The shoulder of a hydraulic arm hinges on this part, which in turn sits on the hollow shaft that rolls the arm.

Origin: the shoulder pin's axis, at mid height. x runs sideways, y towards the vehicle.
- A 14 mm pin, in bronze bushes 16 mm outside and 8 long. The arm's cheeks are 50 mm apart, with a 3.8 mm thrust washer inside each.
- A ram's rod eye, 12 mm thick, on an 8 mm pin at x = 35, y = 15. It pushes with 3.8 kN when locked.
- The shaft, 30 mm outside and 22 inside, along y at x = 17. Its end is at y = 48, and it has an 8 mm cross hole at y = 59. It brings up to 160 N m: a ram like the one above, locked at 3.8 kN, turns it by a 42 mm crank.
- Nine hoses in a 20 mm bundle come out of the shaft and leave sideways towards -x, past the shoulder pin.

Sea water; 12 a year.

Everything meets in a space 42 mm high, so one block of 316 is milled from five sides and blackened; welding it up would pull the bores out of line.

The hoses set the main slot: 26 mm high, open towards -x, with an 8 mm arm above and below for the bushes. That slot would leave the rod eye's pin bending across a wide gap. Beyond x = 28, past the hoses, it therefore narrows to 13 mm round the 12 mm eye. The pin is then in double shear: 3,800 / 101 = 38 MPa.

The shaft enters a 30 mm socket, 22 mm deep, with 6 mm of wall at its thinnest. A 22 mm hole carries on into the slot for the hoses. Two short 8 mm pins from above and below take the torque: 160 N m over 30 mm is 5.3 kN each, or 106 MPa, which pins of cold-drawn A4 stand.

CAD program (OpenSCAD, mm):

```openscad
// Shoulder fork.

$fn = 96;

KNUCKLE = 42;
ROD_PIN = 8;
SLEW_OFFSET = 17;
SLEW_D = 30;
SLEW_BORE = 22;
FORK_EYE = [35, 15];
FORK_SLOT = 26;
FORK_ROOT = 44;
FORK_SOCKET = 48;
FORK_BACK = 70;
FORK_PIN_Y = 59;
// beyond the hoses the slot narrows to the rod eye, so that its pin is in shear
FORK_LAND_X = 28;
FORK_CORNER = 10.5;
EYE_W = 12;
BUSH_D = 16;

x0 = SLEW_OFFSET - KNUCKLE / 2;
x1 = SLEW_OFFSET + KNUCKLE / 2;
eps = 0.01;

function unit(v) = v / norm(v);

function frame_of(x0, x1, y0, y1, r = 0) =
    [[x0, y0, r], [x1, y0, r], [x1, y1, r], [x0, y1, r]];

// The arc of radius r that rounds corner p between its neighbours.
function corner_arc(before, p, after, r) =
    let (
        a = unit(before - p),
        b = unit(after - p),
        half = acos(a * b) / 2,
        inward = unit(a + b),
        centre = p + inward * r / sin(half),
        middle = atan2(-inward[1], -inward[0]),
        sweep = sign(cross(-a, b)) * (180 - 2 * half),
        steps = ceil($fn * abs(sweep) / 360)
    )
    [for (i = [0 : steps])
        let (t = middle + sweep * (i / steps - 0.5))
        centre + r * [cos(t), sin(t)]];

// A polygon through corners [u, v, radius].
module outline(corners) {
    n = len(corners);
    points = [for (c = corners) [c[0], c[1]]];
    polygon([for (i = [0 : n - 1])
        each corners[i][2] > 0
            ? corner_arc(points[(i + n - 1) % n], points[i], points[(i + 1) % n], corners[i][2])
            : [points[i]]]);
}

// A hole through both cheeks.
module pin_hole(point, d) {
    translate(point)
        cylinder(d = d, h = KNUCKLE + 2 * eps, center = true);
}

// A bore from the back face down to y = floor_y.
module slew_hole(d, floor_y) {
    translate([SLEW_OFFSET, floor_y, 0])
        rotate([-90, 0, 0])
            cylinder(d = d, h = FORK_BACK - floor_y + eps);
}

module fork() {
    difference() {
        linear_extrude(KNUCKLE, center = true)
            outline([
                [-15, -22, 15],
                [FORK_EYE[0] + 11, 9, 12],
                [x1, FORK_ROOT, 0],
                [x1, FORK_BACK, 0],
                [x0, FORK_BACK, 0],
                [x0, FORK_ROOT, 10],
                [-15, 10, 20]
            ]);

        // slot for the hoses
        translate([0, FORK_ROOT, 0])
            rotate([90, 0, 0])
                linear_extrude(FORK_ROOT + 30)
                    outline(frame_of(-40, FORK_LAND_X, -FORK_SLOT / 2, FORK_SLOT / 2, FORK_CORNER));

        // slot for the rod eye
        rotate([90, 0, 90])
            linear_extrude(60)
                outline(frame_of(-40, FORK_ROOT - 6, -EYE_W / 2 - 0.5, EYE_W / 2 + 0.5, 5.5));

        pin_hole([0, 0], BUSH_D);
        pin_hole(FORK_EYE, ROD_PIN);
        slew_hole(SLEW_D, FORK_SOCKET);
        slew_hole(SLEW_BORE, FORK_ROOT - eps);
        pin_hole([SLEW_OFFSET, FORK_PIN_Y], ROD_PIN);
    }
}

fork();
```
